The elbow of a robot arm is open at the rear, so that a motor and its leads can be fitted. This part closes the opening. It rides on the arm, so its weight counts, and it meets weld spatter, dust and the hands of service staff.

Positions are from the forearm's axis and the housing's rear face:
- The rear face is a rounded oblong, 160 mm wide, from 74 mm below the axis to 99 mm above.
- A flat gasket fills a 2 mm gap.
- Four M4 threads: 52 mm to each side at 69 mm above, and 53 mm to each side at 47 mm below.
- The motor is 60 mm square, centred 52 mm above the axis, and stands out 45 mm from the face.
- Protection IP54; 500 a year.

This is a deep lid with a curved outline that has to continue the housing's shape. Folded sheet can't follow that, and 500 a year is too few for pressing tools. A sand casting in A356 is light, stands spatter, and can be drafted and rounded all over.

It reaches 62 mm behind the housing's face. The wall is 5 mm, so about 12 mm stays free behind the motor. The rear edge is rounded, and tumbling smooths the skin for the hands that hold it.

The four screw bosses run out into the corners of the shell, clear of the motor. The screw heads sit in 10 mm counterbores, 30 mm from the housing's face, so nothing stands out to catch a hose.

Only the rim, the screw holes and their seats are machined. The rim is milled flat, because the gasket needs an even gap.

The part in FreeCAD (millimetres):

```python
"""Elbow cover. y points to the rear and z up; the origin lies 160 below the forearm's axis and 28 in front of the housing's rear face."""

import math
import FreeCAD as App
import Part
from FreeCAD import Vector

ELBOW_OFFSET = 160
CLEARANCE = {4: 4.5}
GASKET_GAP = 2
STOCK = 3  # on cast faces that are machined
DRAFT = 2


def polar(radius, angle, at=(0, 0)):
    return at[0] + radius * math.cos(math.radians(angle)), at[1] + radius * math.sin(math.radians(angle))


def hull(level, discs, grow=0):
    """The flat outline across Y that a band takes round discs (x, z, radius), listed anticlockwise."""
    discs = [(a, b, r + grow) for a, b, r in discs]
    pairs = list(zip(discs, discs[1:] + discs[:1]))
    normals = [math.degrees(math.atan2(q[1] - p[1], q[0] - p[0]) - math.acos((p[2] - q[2]) / math.dist(p[:2], q[:2]))) for p, q in pairs]

    def on(disc, angle):
        x, z = polar(disc[2], angle, disc)
        return Vector(x, level, z)

    edges = []
    for k, (p, q) in enumerate(pairs):
        sweep = (normals[k] - normals[k - 1]) % 360
        edges.append(Part.Arc(*(on(p, normals[k] - sweep * f) for f in (1, 0.5, 0))).toShape())
        edges.append(Part.LineSegment(on(p, normals[k]), on(q, normals[k])).toShape())
    return Part.Wire(edges)


def drafted(start, end, discs, angle=DRAFT):
    """A prism along Y that narrows from start to end by its draft."""
    shrink = abs(end - start) * math.tan(math.radians(angle))
    return Part.makeLoft([hull(start, discs), hull(end, discs, -shrink)], True, True)


def spline(points, first, last):
    """A smooth cubic through points at the parameters 0, 1, 2..., with the derivatives first and last at its ends."""
    n = len(points) - 1
    factors, values = [0.0], [first]
    for i in range(1, n):
        factor = 1 / (4 - factors[-1])
        values.append(((points[i + 1] - points[i - 1]) * 3 - values[-1]) * factor)
        factors.append(factor)
    slopes = [last]
    for i in range(n - 1, -1, -1):
        slopes = [values[i] - slopes[0] * factors[i]] + slopes
    after = [p + m * (1 / 3) for p, m in zip(points, slopes)]
    before = [p - m * (1 / 3) for p, m in zip(points, slopes)]
    poles = [points[0], after[0], *(after[i] * 2 - before[i + 1] for i in range(1, n)), before[n], points[n]]
    curve = Part.BSplineCurve()
    curve.buildFromPolesMultsKnots(poles, [4] + [1] * (n - 1) + [4], [float(k) for k in range(n + 1)], False, 3)
    return curve.toShape()


def section(x, y0, y1, z0, z1, n, mid, slope):
    """The outline across the barrel at x: y0 to y1 wide at height mid, z0 to z1 high. n: 2 an ellipse, 6 nearly square. Both halves lean in from mid by the draft.
    The barrel's x, y and z run along -Y, Z and -X."""
    y, half, edges = (y0 + y1) / 2, (y1 - y0) / 2, []
    for way, high in ((1, z1 - mid), (-1, z0 - mid)):
        lean = min(slope * abs(high), 0.6 * half)
        fine = []
        for k in range(401):
            t = k * math.pi / 400
            rise = abs(math.sin(t)) ** (2 / n) if 0 < k < 400 else 0
            across = way * (half - lean * rise) * math.copysign(abs(math.cos(t)) ** (2 / n), math.cos(t))
            fine.append(Vector(-(mid + high * rise), -x, ELBOW_OFFSET + y + across))
        run = [0]
        for a, b in zip(fine, fine[1:]):
            run.append(run[-1] + (b - a).Length)
        points, i = [fine[0]], 0
        for k in range(1, 12):
            s = run[-1] * k / 12
            while run[i + 1] <= s:
                i += 1
            points.append(fine[i] + (fine[i + 1] - fine[i]) * ((s - run[i]) / (run[i + 1] - run[i])))
        points.append(fine[-1])
        speed = run[-1] / 12 / math.hypot(lean, high)
        first, last = (Vector(-side * high, 0, -way * lean) * speed for side in (1, -1))
        edges.append(spline(points, first, last))
    return Part.Wire(edges)


def closing(row, depth):
    """Rows that close an end over depth: flat, with an edge of that radius."""
    x, y0, y1, z0, z1, n, mid = row
    out = []
    for f in (0.12, 0.2, 0.3, 0.4, 0.5, 0.6, 0.7, 0.8, 0.87, 0.93, 0.97, 0.99, 1):
        edge = abs(depth) * (1 - f)
        out.append((x + depth * (1 - math.sqrt(1 - f * f)), y0 + edge, y1 - edge, z0 + edge, z1 - edge, n, mid))
    return out


def evened(rows, count):
    """Rows at even steps, on curves that pass through the given ones and never overshoot them."""
    steps = [math.hypot(b[0] - a[0], max(abs(v - u) for u, v in zip(a[1:5], b[1:5]))) for a, b in zip(rows, rows[1:])]
    rates = [[(v - u) / h for u, v in zip(a, b)] for a, b, h in zip(rows, rows[1:], steps)]
    slopes = [rates[0], *([2 * p * q / (p + q) if p * q > 0 else 0 for p, q in zip(a, b)] for a, b in zip(rates, rates[1:])), rates[-1]]
    out = []
    for i in range(count):
        s, k = i * sum(steps) / (count - 1), 0
        while k < len(steps) - 1 and s > steps[k]:
            s, k = s - steps[k], k + 1
        t, h = s / steps[k], steps[k]
        out.append([(1 + 2 * t) * (1 - t) ** 2 * a + t * (1 - t) ** 2 * h * p + t * t * (3 - 2 * t) * b + t * t * (t - 1) * h * q for a, b, p, q in zip(rows[k], rows[k + 1], slopes[k], slopes[k + 1])])
    return out


def sculpted(rows, wall, start, draft=DRAFT, count=40):
    """A smooth solid through rows (x, y0, y1, z0, z1, n, mid), parted at mid. With wall: the room inside it.
    start: the depth over which that end closes; the other end is cut square."""
    if wall:
        def slope(k, i):
            a, b = rows[max(k - 1, 0)], rows[min(k + 1, len(rows) - 1)]
            return (b[i] - a[i]) / (b[0] - a[0])

        inner = [(r[0], *(r[i] + wall * math.hypot(1, slope(k, i)) * (1 if i % 2 else -1) for i in range(1, 5)), *r[5:]) for k, r in enumerate(rows)]
    else:
        inner = rows
    first, last = inner[0], inner[-1]
    first = (first[0] + wall, *first[1:])
    last = (last[0] - wall, *last[1:])
    inner = evened(closing(first, max(start - wall, 1)) + inner[1:-1] + [last], count)
    near = [(inner[max(k - 1, 0)], inner[min(k + 1, len(inner) - 1)]) for k in range(len(inner))]
    steep = [min(math.hypot(1, max(abs(b[1] - a[1]), abs(b[2] - a[2])) / (b[0] - a[0])), 4) for a, b in near]
    return Part.makeLoft([section(*r, math.tan(math.radians(draft)) * s) for r, s in zip(inner, steep)], True, False, False, 8)


FOREARM_FACE = -140
ELBOW_FRONT = FOREARM_FACE + 3
ELBOW_REAR = 28
ELBOW_ROWS = [(-90, -66, 94, -68, 68, 3.2, 0), (-60, -70, 97, -75, 75, 3.2, 0), (-28, -74, 99, -80, 80, 3, 0), (30, -78, 100, -82, 82, 3, 0), (80, -84, 99, -84, 84, 2.7, 0),
              (118, -88, 97, -87, 87, 2.2, 0), (-ELBOW_FRONT + STOCK, -88, 96, -87, 87, 2.1, 0)]
COVER_WALL = 4
ELBOW_COVER_SCREWS = [(x, ELBOW_OFFSET + z) for x, z in ((52, 69), (-52, 69), (-53, -47), (53, -47))]
ELBOW_COVER_GRIP = 30


def corner_boss(x, z, radius):
    """A boss for a cover screw, run out into the corner of the barrel."""
    return [(x, z, radius), (x * 1.5, z + (z - ELBOW_OFFSET - 12) * 0.5, radius + 3)]


def elbow_barrel(wall=0):
    return sculpted(ELBOW_ROWS, wall, start=16)


ELBOW_COVER_RIM = ELBOW_REAR + GASKET_GAP


def elbow_cover_room():
    bosses = [drafted(100, ELBOW_REAR - 10, corner_boss(*at, 11)) for at in ELBOW_COVER_SCREWS]
    return elbow_barrel(COVER_WALL + 1).cut(bosses)


def elbow_cover_skin():
    return elbow_barrel().common(Part.makeBox(240, 100, 280, Vector(-120, ELBOW_COVER_RIM, 30)))


def make_elbow_cover():
    cover = elbow_cover_skin().cut(elbow_cover_room())
    cutters = []
    for x, z in ELBOW_COVER_SCREWS:
        # screws
        cutters.append(Part.makeCylinder(CLEARANCE[4] / 2, ELBOW_COVER_GRIP, Vector(x, ELBOW_COVER_RIM, z), Vector(0, 1, 0)))
        # counterbore
        floor = ELBOW_REAR + ELBOW_COVER_GRIP
        cutters.append(Part.makeCylinder(10 / 2, -ELBOW_ROWS[0][0] + 1 - floor, Vector(x, floor, z), Vector(0, 1, 0)))
    return cover.cut(cutters)


result = make_elbow_cover()
Part.show(result)
```
